- Spins three free-swinging blades under a mower at 3,200 rpm.
- Datum: spindle axis, z = 0 on the hub's lower face, z up.
- Hub: flange 30 mm across, above z = 0; three M4 threads on a 21 mm circle. Its nut and 10 mm washer hang below the centre.
- Blades: 18 wide, reaching 26 ahead of and 9 behind their pivots; corners must sweep radius 80. Their top lies at z = −7.9. Each hangs on an M4 screw in a threaded insert, 5 mm across and 6 long.
- Each blade pulls outward with 18 N; braking gives 0.7 N m.
- A fixed guard lies above, at z = 2.5 from radius 46 outward, with a 7 mm hole at radius 48 for locking the disc.
- Stones, wet grass; 20,000 a year.

Blade corners at radius 80 put the pivots at 53.5 mm: √(79.5² + 9²) = 80. A blade that hits a stone folds back, and fully inward it reaches only 63 mm. I make the disc 66 mm in radius, so a fully folded blade is wholly covered.

It is moulded in glass-filled nylon, 2.5 mm thick, and dished: the rim lies lower than the centre, which brings the pivots down to the blades.

At each pivot a boss of 10.4 mm takes the insert, and a 12 mm pad below gives the blade a small face to turn under. A rib from the centre stiffens each boss. The boss ends 2 mm below the guard. Its hole is 4.6 mm, 0.4 mm narrower than the insert, so that the insert melts its way in and holds. In a 5 mm hole the insert's knurl would have nothing to bite, and a blade could drop out with its screw.

A collar of 30.2 mm centres the disc on the hub. The middle hole, 12.6 mm, passes over washer and nut, so the disc comes off without loosening the hub. Three 7 mm holes at radius 48 let a screwdriver lock it to the guard.

The model, in CadQuery:

```python
"""Blade disc. The hub's lower face, z = 0 in the brief, lies at z = 28.5 here."""

import math
import cadquery as cq

BLADE_R = 53.5
DISC_R = 66
DISC_Z = 21
DISC_T = 2.5
HUB_Z = 28.5
HUB_PCD = 21
LOCK_R = 48

DISC = [(0, HUB_Z), (19, HUB_Z), (25, DISC_Z + 1 + DISC_T), (DISC_R, DISC_Z + 1 + DISC_T)]
SLOPE = math.atan2(DISC[1][1] - DISC[2][1], DISC[2][0] - DISC[1][0])
MITRE = DISC_T * math.tan(SLOPE / 2)
UNDERSIDE = [
    (0, HUB_Z - DISC_T),
    (DISC[1][0] - MITRE, DISC[1][1] - DISC_T),
    (DISC[2][0] - MITRE, DISC[2][1] - DISC_T),
    (DISC_R, DISC_Z + 1),
]


def level(z):
    return cq.Workplane("XY", origin=(0, 0, z))


disc = (
    cq.Workplane("XZ")
    .polyline([*DISC, *reversed(UNDERSIDE)])
    .close()
    .revolve(360, (0, 0, 0), (0, 1, 0))
)

# the blades' pivots
pads = level(DISC_Z).polarArray(BLADE_R, 30, 360, 3).circle(12 / 2).extrude(2)
bosses = level(DISC_Z + 2).polarArray(BLADE_R, 30, 360, 3).circle(10.4 / 2).extrude(6, taper=1)

# ribs that thin from their roots
ribs = (
    level(DISC_Z + 3)
    .polarArray((21 + BLADE_R - 4) / 2, 30, 360, 3)
    .rect(BLADE_R - 4 - 21, 1.8)
    .extrude(4, taper=0.5)
)

# the band around the hub
band = (
    level(HUB_Z - 1)
    .rect(34.2, 34.2)
    .extrude(3)
    .edges("|Z")
    .fillet(17)
    .cut(level(HUB_Z - 1).rect(30.2, 30.2).extrude(3).edges("|Z").fillet(15))
)

disc = disc.union(pads).union(bosses).union(ribs).union(band)

holes = (
    level(20)
    .circle(12.6 / 2)
    .polarArray(BLADE_R, 30, 360, 3)
    .circle(4.6 / 2)  # the blades' inserts, 5 across, melt their way into the 4.6 holes
    .polarArray(HUB_PCD / 2, 90, 360, 3)
    .circle(4.3 / 2)
    .polarArray(LOCK_R, 90, 360, 3)
    .circle(7 / 2)  # a screwdriver through one of them locks the disc to the guard
    .extrude(12)
)

result = disc.cut(holes)
```
